Housing for a robot arm's shoulder gearbox. Origin: centre of the worm wheel; z is the output axis, x runs along the arm.
- Worm wheel: outside 107.5, pitch diameter 100, hub ±13. Inner bearing 35 × 55 × 10 at z = −13 to −23.
- Cover with the other bearing: spigot 109.95, rim on z = 25, four 3.4 mm holes on a 117 mm circle.
- Worm along y = 63, z = 0; its bearings, 17 × 35 × 10, at x = −44 to −34 and 33 to 43.
- Worm cap on x = −53: six 3.4 mm holes on a 42.5 mm circle. Motor plate on x = 53: 50.5 mm across, five holes on a 44 mm circle.
- Arm tube: end 56.95 mm, from x = 53, 32 mm deep, with M3 threads on four sides, 11 and 25 mm from its end. It carries 190 N·m, and up to 275 N·m at the output's peak.
- Cables pass from the tube to a cap on z = −26, held by three M3 screws on a 117 mm circle. Under the cap, on the same face, are a 51 mm encoder ring that turns with the shaft, its reader (two M2.5 screws at x = −30, y = ±8) and a cable clip (one M2.5 screw at x = 11, y = 36.3).
- At z = −20 and below, a belt passes 102 mm from the axis when at its tightest. The arm's range of motion keeps the tube's side clear of it.
- Output 275 N·m at peak. Grease inside, rain outside. 40 a year.

The gears stay in mesh only if both axes are held by one stiff piece, so I mill the housing from a 6061-T6 block in five set-ups.

The worm's bore goes right through at 35.02 mm. Both worm bearings then sit in one straight cut and are fixed with retaining compound. The 110 mm wheel room breaks into this bore, where the gears meet, and leaves 1.25 mm round the wheel.

At peak the worm pushes with 275 / 0.05 = 5.5 kN. Toward the motor that is an average of 1.1 kN for each of the plate's five M3 screws, in threads 7 mm deep; toward the cap, six screws share it. The duct takes the place of a sixth plate screw, so the two beside it carry some 1.5 kN each; an A2-70 screw yields at 2.3 kN.

The tube's socket has a 5 mm wall. At the output's peak, 275 N·m over its 32 mm depth makes a couple of about 13 kN, or some 14 MPa on the bore on average. Screws enter from four sides.

A 9 mm duct leads the cables past the motor to the back. The worm's body is rounded, so at z = −20 its end away from the tube stays within 96 mm of the axis, clear of the belt.

The model, in CadQuery:

```python
"""Shoulder housing."""

from math import cos, radians, sin, sqrt
import cadquery as cq

SOCKET_SCREWS = (11, 25)
AXLE_BEARING = (35, 55, 10)
PITCH = {2: 0.4, 2.5: 0.45, 3: 0.5, 4: 0.7, 5: 0.8, 6: 1, 8: 1.25, 10: 1.5, 12: 1.5, 16: 1.5}
CLEAR = {2: 2.4, 2.5: 2.9, 3: 3.4, 4: 4.5, 5: 5.5, 6: 6.6, 8: 9}
PRESS = 0.02
RETAINED = 0.02  # play for retaining compound


class WormJoint:
    """A worm gearbox of the arm: Z along its output, X along the tube, the worm on the +Y side."""
    module = 2.5
    worm_d = 26
    seats = (-34, 33)
    worm_bearing = (17, 35, 10)
    bearing = AXLE_BEARING
    hub = 13
    r = 62
    barrel = 25
    bolts = (64, 6, 6)
    tube = 58
    socket = (67, 53, 85)
    plate = 44
    end = -53
    front = 48
    duct = (51, -19.5, 9)
    clip = (14, 32)
    teeth = 40

    centre = property(lambda j: (j.module * j.teeth + j.worm_d) / 2)
    room = property(lambda j: 2 * j.r - 14)
    seat = property(lambda j: j.hub + j.bearing[2])
    back = property(lambda j: -j.seat - 3)
    ring = property(lambda j: j.bearing[0] + 16)
    plate_screws = property(lambda j: [polar(j.plate / 2, a) for a in (0, 60, 120, 180, 300)])
    grease_plug = property(lambda j: j.seats[1] - 4)
    tube_end = property(lambda j: j.tube - 1)
    clip_screw = property(lambda j: shifted([j.clip], polar(CLIP_REACH, CLIP_TURN + 90)))
    cover_screws = property(lambda j: ring(2 * j.r - 7, 4, 45))
    cap_screws = property(lambda j: ring(j.worm_bearing[1] / 2 + j.barrel, j.bolts[1], 180 / j.bolts[1]))


SHOULDER_JOINT = WormJoint()
READER, READER_GAP, READER_SCREWS = (8, 22, 5), 0.5, ((0, -8), (0, 8))
RING_GAP = 1
CLIP_REACH = 5.2
CLIP_TURN = 35


def polar(r, angle):
    return r * cos(radians(angle)), r * sin(radians(angle))


def ring(pcd, count, first=0):
    return [polar(pcd / 2, first + 360 * k / count) for k in range(count)]


def shifted(spots, by):
    return [(x + by[0], y + by[1]) for x, y in spots]


def reader_at(ring_d):
    return -(ring_d / 2 + READER_GAP + READER[0] / 2), 0


def at_x(x):
    """The plane of (y, z) at x."""
    return cq.Workplane("YZ", origin=(x, 0, 0))


def at_y(y):
    """The plane of (x, z) at y; it looks toward -Y."""
    return cq.Workplane("XZ", origin=(0, y, 0))


def at_z(z):
    return cq.Workplane("XY", origin=(0, 0, z))


CENTRE = [(0, 0)]


def holes(plane, spots, d, depth):
    """Holes that sink behind the plane; a negative depth runs in front of it."""
    return plane.pushPoints(spots).circle(d / 2).extrude(-depth)


def tapped(plane, spots, size, depth):
    """Blind threads, drilled three pitches deeper."""
    drilled = depth + 3 * PITCH[size] * (1 if depth > 0 else -1)
    return holes(plane, spots, size, depth).union(holes(plane, spots, size - PITCH[size], drilled))


def seat(plane, spot, d, depth):
    """A fitted bore with its 0.5 mm lead-in."""
    inward = plane.plane.zDir * (-1 if depth > 0 else 1)
    lead_in = cq.Solid.makeCone(d / 2 + 0.5, d / 2, 0.5, plane.plane.toWorldCoords(spot), inward)
    return holes(plane, [spot], d, depth).union(cq.Workplane(obj=lead_in))


j = SHOULDER_JOINT

(socket_d, floor, mouth), (duct_y, duct_z, duct_d) = j.socket, j.duct
worm = (j.centre, 0)
height = j.barrel - j.back
middle = (j.barrel + j.back) / 2

housing = (
    at_z(j.back).circle(j.r).extrude(height)
    .union(at_z(j.back).moveTo(j.end, 0).rect(j.front - j.end, j.centre, centered=False).extrude(height))
    .edges("|Z")
    .edges(cq.selectors.NearestToPointSelector((j.end, sqrt(j.r ** 2 - j.end ** 2), middle)))
    .fillet(11)
    .union(at_x(j.end).moveTo(j.centre, middle).circle(height / 2).extrude(j.front - j.end))
    .union(at_x(j.front).moveTo(*worm).circle(socket_d / 2).extrude(mouth - j.front))
)

# the socket is square on the side where it runs into the wheel's barrel
side = j.centre - socket_d / 2
web = (
    at_z(j.back).circle(j.r).extrude(height)
    .union(at_z(j.back).moveTo(0, side).rect(mouth, 10, centered=False).extrude(height))
    .edges("|Z")
    .edges(cq.selectors.NearestToPointSelector((sqrt(j.r ** 2 - side ** 2), side, middle)))
    .fillet(4.1)
)
housing = (
    housing
    .union(at_z(-socket_d / 2).moveTo(j.front, side).rect(mouth - j.front, socket_d / 2, centered=False).extrude(socket_d))
    .cut(holes(at_z(j.barrel), CENTRE, 2 * j.r + 2, -socket_d))
    .cut(holes(at_z(j.back), CENTRE, 2 * j.r + 2, socket_d))
    .union(web)
)

# The wheel's room and its inner bearing
housing = (
    housing
    .cut(seat(at_z(j.barrel), (0, 0), j.room, j.barrel + j.hub))
    .cut(seat(at_z(-j.hub), (0, 0), j.bearing[1] - PRESS, j.bearing[2]))
    .cut(holes(at_z(j.back), CENTRE, j.bearing[1] - 5, -3))
    .cut(holes(at_z(j.back), CENTRE, j.ring + 2 * RING_GAP, -RING_GAP))
    .cut(tapped(at_z(j.barrel), j.cover_screws, 3, 6))
    .cut(tapped(at_z(j.back), j.cover_screws[1:], 3, -6))
    .cut(tapped(at_z(j.back), shifted(READER_SCREWS, reader_at(j.ring)) + j.clip_screw, 2.5, -4.5))
)

# The worm's bore, the motor plate's threads and the tube's socket
housing = (
    housing
    .cut(seat(at_x(j.end), worm, j.worm_bearing[1] + RETAINED, j.end - floor))
    .cut(tapped(at_x(j.end), shifted(j.cap_screws, worm), 3, -9))
    .cut(tapped(at_x(floor), shifted(j.plate_screws, worm), 3, 7))
    .cut(seat(at_x(mouth), worm, j.tube_end, mouth - floor))
    .cut(holes(at_z(socket_d / 2), [(floor + x, j.centre) for x in SOCKET_SCREWS], CLEAR[3], socket_d))
    .cut(holes(at_y(side), [(floor + x, 0) for x in SOCKET_SCREWS], CLEAR[3], socket_d))
    .cut(holes(at_y(j.centre), [(j.grease_plug, 0)], 6, j.r))
)

# The cable's way from the cap into the tube
housing = (
    housing
    .cut(holes(at_x(floor), [(duct_y, duct_z)], duct_d, floor - j.front + 5))
    .cut(at_z(j.back).pushPoints([(j.front - 11, duct_y)]).slot2D(18, duct_d).extrude(duct_z - j.back))
)

result = housing
```
